A dough mixer's controls sit in a plastic cover, so their metal bodies have no earth. Design the piece behind the cover that earths them all. Measured from the control panel's centre line and lower edge: three 22 mm units at x −60, 0 and 60, y 35, each clamped from behind by a ring nut 30 mm over its corners; and a timer with an M10 bush at x 0, y 78 and a 3 mm peg 18 mm above it. The timer's body, 48 mm wide and 44 high, bears on the back. The flat area behind the panel is 175 mm wide and runs from y 0 to 125. One earth wire with an M5 ring lug and one M5 wire clip must fasten to the piece. It is dry inside, but the contact has to stay sound for years. 2,000 a year.

The nuts and the timer already clamp whatever lies behind the cover, so a flat plate under them touches every metal body and needs no fixings of its own.

It is 160 × 100 mm, which takes in all three ring nuts with 5 mm to spare at the sides, and 1.2 mm thick. The holes are 22.5 mm for the units, 10.5 for the timer's bush and 3.3 for its peg.

Two 5 mm holes at x ±55, y 85 take pressed-in M5 studs, one for the earth lug and one for the clip. There they clear the timer's body and the ring nuts.

The material is soft DC01 steel, because a clinch stud must be harder than its sheet. Bare steel would rust at the contacts and paint would insulate them, so the plate is tin plated, 8 µm, after it has been laser cut, drilled and tumbled.

The model, in CadQuery:

```python
"""Earth plate."""

import cadquery as cq

PLATE_T = 1.2
PANEL_H = 126
PANEL_R = 6
BUTTON_UP = 35
BUTTON_PITCH = 60
BUTTON_HOLE = 22.5
DIAL_UP = 78
TIMER_HOLE = 10.5
PEG_HOLE = 3.3
PEG_UP = 18
EARTH_PLATE_W, EARTH_PLATE_H, PLATE_STUDS = 160, 100, [(-55, 85), (55, 85)]  # behind the panel; it earths buttons and timer


def holes(part, diameter, points):
    """Holes square to the plate, through it."""
    return part.cut(cq.Workplane("XY").pushPoints(points).circle(diameter / 2).extrude(PLATE_T))


BUTTONS = [(x * BUTTON_PITCH, BUTTON_UP) for x in (-1, 0, 1)]

part = (
    cq.Workplane("XY")
    .center(0, PANEL_H / 2)
    .rect(EARTH_PLATE_W, EARTH_PLATE_H)
    .extrude(PLATE_T)
    .edges("|Z")
    .fillet(PANEL_R)
)
part = holes(part, BUTTON_HOLE, BUTTONS)
part = holes(part, TIMER_HOLE, [(0, DIAL_UP)])
part = holes(part, PEG_HOLE, [(0, DIAL_UP + PEG_UP)])
part = holes(part, 5, PLATE_STUDS)

result = part
```
